The calf frame of a leg exerciser is set to the patient by sliding a tube along this rod, one on each side. From the knee axis, the rod sits in a Ø11.8 socket from 7 to 35 mm, with a 4 mm pin at 12 mm, parallel to the knee axis. The tube has a 12 mm bore; its mouth moves from 39 to 207 mm, and a cross pin in the tube stands at 403 mm when shortest. An M6 knob stud with a 90° point comes through the tube from below, at 186 to 354 mm, and must lock every 5 mm. The load is 790 N toward a pivot which, at full length, lies 533 mm along and 158 mm below the knee. Supply 400 a year.

Friction from a hand-tight stud would hold some 360 N, less than half the load, so the stud has to lock by shape. A flat 4.6 mm from the axis carries 34 conical pockets of Ø4.8 at 5 mm pitch. They lie almost rim to rim, so the point finds the nearest. The flat's ends stop the loosened slide, and at the shortest setting the stud rests against one.

Bending is worst at full length, just outside the tube's mouth, where the load passes 58 mm from the rod: 790 × 58 = 46 N m. Flat and pocket leave about 122 mm³, so 375 MPa. Bright-drawn C45 yields at about 500 MPa; mild steel would bend.

The rod is Ø11.7, which slides in the bore with 0.3 mm of play. It ends at 368 mm: that keeps 161 mm inside the tube at full length and 33 mm clear of the tube's pin at the shortest. The bar is ground before flat and pockets are milled, as it wouldn't turn true on a flat; then it is straightened, and chromed for sliding.

CAD program (CadQuery, mm):

```python
"""Calf rod."""

import math
import cadquery as cq

CALF_TRAVEL = (-43, 125)  # knee to sole 452 to 620
ROD_D = 11.7
ROD_FLAT = 4.6
ROD_FROM, CROSS_PIN_D, ROD_PIN_X = 7, 4, 12
CALF_KNOB_X = 229
CALF_ROD_TO = 368
LOCK_D, LOCK_PITCH, STUD_TIP = 4.8, 5, 0.4  # 90 degree pockets in the flats, rim to rim, for the studs' sharp cone points
LOCK_DEPTH = (LOCK_D - STUD_TIP) / 2


def lock_row(stud, travel, step):
    """A rod's flat, whose ends, a step high, stop the cone of the knob's loosened stud; and its pockets, one of which lies under the stud as set."""
    ends = stud + travel[0] - STUD_TIP / 2 - step, stud + travel[1] + STUD_TIP / 2 + step
    return ends, range(stud + (math.floor(travel[0] / LOCK_PITCH) + 1) * LOCK_PITCH, math.ceil(stud + travel[1]), LOCK_PITCH)


CALF_SLIDE = (CALF_TRAVEL[0], CALF_TRAVEL[1] + LOCK_DEPTH)
CALF_ROW = lock_row(CALF_KNOB_X, CALF_SLIDE, ROD_D / 2 - ROD_FLAT)


def sliding_rod(d, start, end, pin_x, flat, ends, pockets):
    """It lies along x with its flat below; its cross pin lies along y at pin_x."""
    rod = (
        cq.Workplane("YZ", origin=(start, 0, 0))
        .circle(d / 2)
        .extrude(end - start)
        .edges("%CIRCLE")
        .chamfer(0.5)
    )
    flat_cut = cq.Workplane(origin=(sum(ends) / 2, 0, -flat - d)).box(
        ends[1] - ends[0], d, d, centered=(True, True, False)
    )
    cones = (
        cq.Workplane(origin=(0, 0, -flat))
        .pushPoints([(x, 0) for x in pockets])
        .eachpoint(cq.Solid.makeCone(LOCK_D / 2, 0, LOCK_D / 2))
    )
    cross_pin = cq.Workplane("XZ", origin=(pin_x, 0, 0)).circle(CROSS_PIN_D / 2).extrude(d, both=True)
    return rod.cut(flat_cut).cut(cones).cut(cross_pin)


result = sliding_rod(ROD_D, ROD_FROM, CALF_ROD_TO, ROD_PIN_X, ROD_FLAT, *CALF_ROW)
```
